An underwater pool robot is heavy on its right, where a gearmotor lies. It needs lift high on that side so that it sinks level. Datum: robot's centre at floor level, x to the left, z up, in mm.

- Displace at least 0.9 litre, centred well right of x = 0, and keep that volume at 0.5 bar.
- Above is the domed shell, 2.8 thick. Its outside is at z = 202.5 at (-156, 0), 198.5 at (0, ±104.5) and 169 at (0, ±125). In an oval about the centre, 221 along x and 159 along y, it is sunk for the top cover, and its underside is flat at z = 203.5.
- Ribs inside the shell bound the room at x = -160 and y = ±126.
- The filter bag's top is at z = 126.
- The motor box stands in the middle: y = ±44, from x = -136 leftwards, up to z = 171, with the cable and its clamp above it.
- Handle bosses hang from the shell to z = 168 at (-139, ±101), with screw heads 3.4 high under them. Round each boss the shell has a flat, sloping pad under the handle's foot, about 50 by 32, centred at (-142, ±95) and reaching down to z = 167.
- Four shell pegs, 10 across at their tips, end at z = 158, at x = -108 and -52, y = ±84.
- One per robot, 30,000 a year; fitted by hand.

The lift has to sit high and right, where the motor box already takes the middle. So the float is a U that lies astride the box, 134 mm long and 248 mm wide, with its underside at z = 138. The bay between its arms is 92 mm wide, which leaves about 2 mm on each side of the box.

Closed-cell foam needs no sealed skin and can't fill through one leak, as a hollow float could. It must be a stiff grade, such as EPP of 60 g/l: at 0.5 bar a soft one could shrink by up to a third, to about 0.7 litre, which is too little. It is moulded in a shut mould, because its top follows the dome 2 mm below the shell, up to a flat at z = 201 that lies 2.5 mm below the sunken oval. That uses the height fully, and I estimate about 1 litre of displacement.

Round steps at z = 163 clear the screw heads under the handle bosses by 1.6 mm. They are 56 mm across, so that they clear the sloping pads too. Four blind holes, 9 mm at the bottom, press onto the 10 mm pegs and hold the float without screws. Their floors stop on the peg tips, which sets its height while buoyancy pushes it up.

The part in FreeCAD (millimetres):

```python
"""Inner float."""

import FreeCAD as App
import Part
from FreeCAD import Vector
import math

DRAFT = 0.6
SKIN_RINGS = [(221.5, 220, 50, 15, 15), (220.5, 219, 50, 62, 48), (219.5, 215.5, 46, 100, 67), (218.5, 208, 38, 123, 83),
              (217.5, 199, 28, 135, 94), (216, 190, 16, 142, 98), (214, 181, 8.5, 148, 101), (212, 175, 7.2, 155, 109), (209, 164, 6.6, 165, 123),
              (200, 144, 5.2, 180, 149), (186, 125, 4.2, 190, 169), (178, 118, 3, 194.5, 177), (171, 112, 2.2, 197, 183), (163, 108.5, 1.9, 200, 195),
              (156, 104.5, 1.85, 202.5, 198.5), (137, 92, 1.9, 208, 205), (109, 78, 2, 216, 211), (72, 55, 2, 223, 221), (33, 33, 2, 227, 227)]
RING_STATIONS, RING_COUNT, RING_STEP = (0, 0.22, 0.45, 0.67, 0.84, 0.945, 1), 56, 13
SIDE_BOW, SHELL_WALL = 7, 2.8
END_Y = 218
FLOAT_X, FLOAT_Z, FLOAT_SIZE, FLOAT_GAP = -91, 138, (134, 248, 63), 2  # high over the drive motor, which it balances
FLOAT_BAY, FLOAT_STEP_D, FLOAT_STEP_Z = (116, 92), 56, 163  # room for the motor unit, and for the handles' feet
PEGS_AT, PEG_Z, PEG_D = [(x, y) for x in (-108, -52) for y in (84, -84)], 158, 10
HANDLE_Y, HANDLE_Z, HANDLE_BEND, HANDLE_SLOPE = 180, 218.5, 164, 0.42
FOOT_X = 143
COVER_X = 220.6


def lean(height, draft=DRAFT):
    return abs(height) * math.tan(math.radians(draft))


def boss(d, height, at, draft=DRAFT):
    """A drafted round, d across where it starts."""
    return Part.makeCone(d / 2, d / 2 - lean(height, draft), height, at)


def rectangle(width, length, z, r, x, inset=0):
    """A rounded rectangle's outline around (x, 0), moved inwards by the inset."""
    a, b = width / 2 - r, length / 2 - r
    arcs = [Part.makeCircle(r - inset, Vector(x + u, v, z), Vector(0, 0, 1), 90 * i, 90 * i + 90)
            for i, (u, v) in enumerate([(a, b), (-a, b), (-a, -b), (a, -b)])]
    edges = []
    for arc, following in zip(arcs, arcs[1:] + arcs[:1]):
        edges += [arc, Part.makeLine(arc.Vertexes[-1].Point, following.Vertexes[0].Point)]
    return Part.Wire(edges)


def drafted_block(width, length, z, r, x, height, draft):
    """A rounded block that narrows upwards, or widens with a negative draft."""
    return Part.makeLoft([rectangle(width, length, z, r, x),
                          rectangle(width, length, z + height, r, x, lean(height, draft))], True, True)


def skin_ring(half_width, half_length, roundness, side_z, end_z):
    quarter = [(1, s) for s in RING_STATIONS] + [(s, 1) for s in RING_STATIONS[-2::-1]]
    quarter = [(u * r, v * r) for u, v in quarter for r in [(u ** (1 / roundness) + v ** (1 / roundness)) ** -roundness]]
    half = quarter + [(-u, v) for u, v in quarter[-2::-1]]
    fall = lambda v: (math.hypot(v, 0.25) - 0.25) / (math.hypot(1, 0.25) - 0.25)
    bow = lambda y: 1 - SIDE_BOW / COVER_X * (y / END_Y) ** 2
    return [Vector(half_width * u * bow(half_length * v), half_length * v, side_z + (end_z - side_z) * fall(v))
            for u, v in half + [(u, -v) for u, v in half[-2:0:-1]]]


def skin_rings():
    """Rings at even steps, closer at a crease, on curves that pass through the given ones and never overshoot them."""
    rows = [(a, b, 1 / n, side, end) for a, b, n, side, end in SKIN_RINGS]
    given = [skin_ring(*row) for row in rows]
    steps = [max(RING_STEP, sum((q - p).Length for p, q in zip(a, b)) / len(a)) for a, b in zip(given, given[1:])]
    rates = [[(v - u) / h for u, v in zip(a, b)] for a, b, h in zip(rows, rows[1:], steps)]
    slopes = [rates[0], *([2 * p * q / (p + q) if p * q > 0 else 0 for p, q in zip(a, b)] for a, b in zip(rates, rates[1:])), rates[-1]]
    rings = []
    for i in range(RING_COUNT):
        s, k = i * sum(steps) / (RING_COUNT - 1), 0
        while k < len(steps) - 1 and s > steps[k]:
            s, k = s - steps[k], k + 1
        t, h = s / steps[k], steps[k]
        rings.append(skin_ring(*[(1 + 2 * t) * (1 - t) ** 2 * a + t * (1 - t) ** 2 * h * p + t * t * (3 - 2 * t) * b + t * t * (t - 1) * h * q
                                 for a, b, p, q in zip(rows[k], rows[k + 1], slopes[k], slopes[k + 1])]))
    return rings


def closed_spline(poles):
    curve = Part.BSplineCurve()
    knots = [float(i) for i in range(len(poles) + 1)]
    curve.buildFromPolesMultsKnots(poles, [1] * len(knots), knots, True, 3)
    return Part.Wire([curve.toShape()])


def skin(wall=0):
    """The body's outer form, or the room that lies a wall's thickness inside it."""
    rings = skin_rings()
    count, inner = len(rings[0]), []
    for ring, below, above in zip(rings, [rings[0], *rings], [*rings[1:], rings[-1]]):
        ways = [(ring[(j + 1) % count] - p).normalize() + (p - ring[j - 1]).normalize() for j, p in enumerate(ring)]
        inner.append([p - way.cross(b - a).normalize() * wall for p, way, a, b in zip(ring, ways, below, above)])
    for k in (0, -1):
        inner[k] = [Vector(p.x, p.y, rings[k][0].z - wall) for p in inner[k]]
    return Part.makeLoft([closed_spline(ring) for ring in inner], True, False, False, 8)


def handle_point(x):
    """The middle of the rear handle's grip at x."""
    y = HANDLE_Y - HANDLE_BEND + math.sqrt(HANDLE_BEND**2 - x**2)
    return Vector(x, y, HANDLE_Z - HANDLE_SLOPE * (HANDLE_Y - y))


(length, width, height), (bay_length, bay_width) = FLOAT_SIZE, FLOAT_BAY
block = drafted_block(length, width, FLOAT_Z, 12, FLOAT_X, height, 1)
block = block.common(skin(SHELL_WALL + FLOAT_GAP))
block = block.cut(drafted_block(2 * bay_length, bay_width, FLOAT_Z, 8, FLOAT_X + length / 2, height, -1))
for s in (1, -1):
    block = block.cut(boss(FLOAT_STEP_D, height, Vector(-FOOT_X, s * handle_point(FOOT_X).y, FLOAT_STEP_Z), -1))
for x, y in PEGS_AT:
    block = block.cut(boss(PEG_D - 1, height, Vector(x, y, PEG_Z), -DRAFT))

result = block
Part.show(result)
```
